- Earthed deck for the terminals and sensors of a 2400 V outdoor resistor; 150 a year.
- Datum: enclosure centre in plan, x toward the cable end, y rearward.
- Rails: M6 threads at x = 215 and 425, y = ±370. Ledges end at y = ±354.5; their spacing varies with bent parts.
- Four standoffs, 47 mm seats, M8 from below: x = 340 and 426, y = -30 and -190. They hold bare live bars 102 mm above the seats, from x = 326 to 495. Live metal needs 90 mm of air to earth.
- Current sensor, 36 mm wide: M5 at x = 215, y = -321 and -179.
- Sensing resistor: M5 at x = 383, y = 85 and 215.
- Relay wiring runs underneath: 16 mm grommets at x = 280, y = -250 and 150; M5 clips at x = 264, y = -150, 40 and 270.
- M6 earth studs at (420, -320) and (225, 170).
- Equipment: 10 kg, doubled for lifting: 196 N.

The plate bridges 709 mm between the rail ledges and must hold every device in its place. I laser cut it from 3 mm galvanised sheet, so all the holes come from one set-up, and bend down a 35 mm flange along each long side to stiffen the span.

The flanges have to point down. Turned up, the one at the cable end would rise 32 mm under the live bars and leave 102 - 32 = 70 mm of air, where 90 mm is needed. Pointing down, they also flank the relay wiring, which the earthed plate parts from the bars.

The width follows from what stands on it. The flat runs from x = 191 to 450: the sensor's foot starts at 197 and the outer standoff seats end at 449.5.

The flanges are 701 mm long and drop between the ledges with 4 mm to spare at each end. The rail screws pass through 12 x 7.5 mm slots lying along y, which take up the varying distance between the rails.

The model, in build123d:

```python
"""Mounting plate."""

from build123d import *

DEPTH = 813
SHEET = 2  # every bend has an inside radius of one thickness
KNEE = 2 * SHEET
RAIL_FLANGE = 50
M5_HOLE = 5.5
M6_HOLE = 7.5
M8_HOLE = 9
STUD_HOLE = 6
TUBE_L = 400
END_L = 36
MICA_T = 1
FRAME_Y = TUBE_L / 2 + END_L + MICA_T
CLIP_AT = 29
CLIP_REACH = 16
DECK_T = 3
DECK_L = 772
DECK_FLANGE = 35
DECK_BOLT_Y = 370
DECK_SLOT = 12
DECK_SPAN = DEPTH - 2 * (SHEET + RAIL_FLANGE + KNEE)
PLATE_FROM, PLATE_TO, PLATE_BOLT_X = 185, 456, (215, 425)
BAR_X, BAR_Y = 383, (-30, -190)  # N, G
BAR_POSTS = 86
BAR_SPOTS = [(BAR_X + side * BAR_POSTS / 2, y) for y in BAR_Y for side in (-1, 1)]
LEAD_Y = CLIP_REACH - CLIP_AT - FRAME_Y  # the ground lead, along the front frame and through the sensor
SENSOR_AT = (215, LEAD_Y)
SENSOR_HOLES = 142
SENSING_AT = (BAR_X, 150)
SENSING_HOLES = 130
UNIT_SPOTS = [(x, y + side * holes / 2) for (x, y), holes in ((SENSOR_AT, SENSOR_HOLES), (SENSING_AT, SENSING_HOLES)) for side in (-1, 1)]
SIGNAL_X, SIGNAL_CLIP_Y, GROMMET_HOLE = 280, (-150, 40, 270), 16  # the relay wiring runs under the earthed plate
GROMMET_SPOTS = [(SIGNAL_X, y) for x, y in (SENSOR_AT, SENSING_AT)]
PLATE_EARTH, SIGNAL_EARTH = (420, -320), (225, 170)
BASE = (Align.CENTER, Align.CENTER, Align.MIN)


def flange(side, reach, length, height, ears=0, t=SHEET):
    """A bend and its flange for a base on z = 0; the outer face stands at `reach` toward `side` degrees."""
    with BuildPart() as bent:
        with BuildSketch(Plane.XZ), Locations((reach - 2 * t, 2 * t)):
            Circle(2 * t)
            Circle(t, mode=Mode.SUBTRACT)
            Rectangle(2 * t, 2 * t, align=(Align.MIN, Align.MAX), mode=Mode.INTERSECT)
        extrude(amount=length / 2, both=True)
        with Locations((reach - t / 2, 0, 2 * t)):
            Box(t, length + 2 * ears, height - 2 * t, align=BASE)
    return Rot(Z=side) * bent.part


with BuildPart() as plate:
    with BuildSketch():
        with Locations(((PLATE_FROM + PLATE_TO) / 2, 0)):
            Rectangle(PLATE_TO - PLATE_FROM - 4 * DECK_T, DECK_L)
        with Locations([(x, 0) for x in PLATE_BOLT_X]), GridLocations(0, 2 * DECK_BOLT_Y, 1, 2):
            SlotOverall(DECK_SLOT, M6_HOLE, rotation=90, mode=Mode.SUBTRACT)
        for d, spots in ((M8_HOLE, BAR_SPOTS), (GROMMET_HOLE, GROMMET_SPOTS), (STUD_HOLE, [PLATE_EARTH, SIGNAL_EARTH]),
                         (M5_HOLE, UNIT_SPOTS + [(SIGNAL_X - CLIP_REACH, y) for y in SIGNAL_CLIP_Y])):
            with Locations(spots):
                Circle(d / 2, mode=Mode.SUBTRACT)
    extrude(amount=DECK_T)
    for side, reach in ((0, PLATE_TO), (180, -PLATE_FROM)):
        add(Pos(Z=DECK_T) * Rot(X=180) * flange(side, reach, DECK_SPAN, DECK_FLANGE, t=DECK_T))

result = plate.part
```
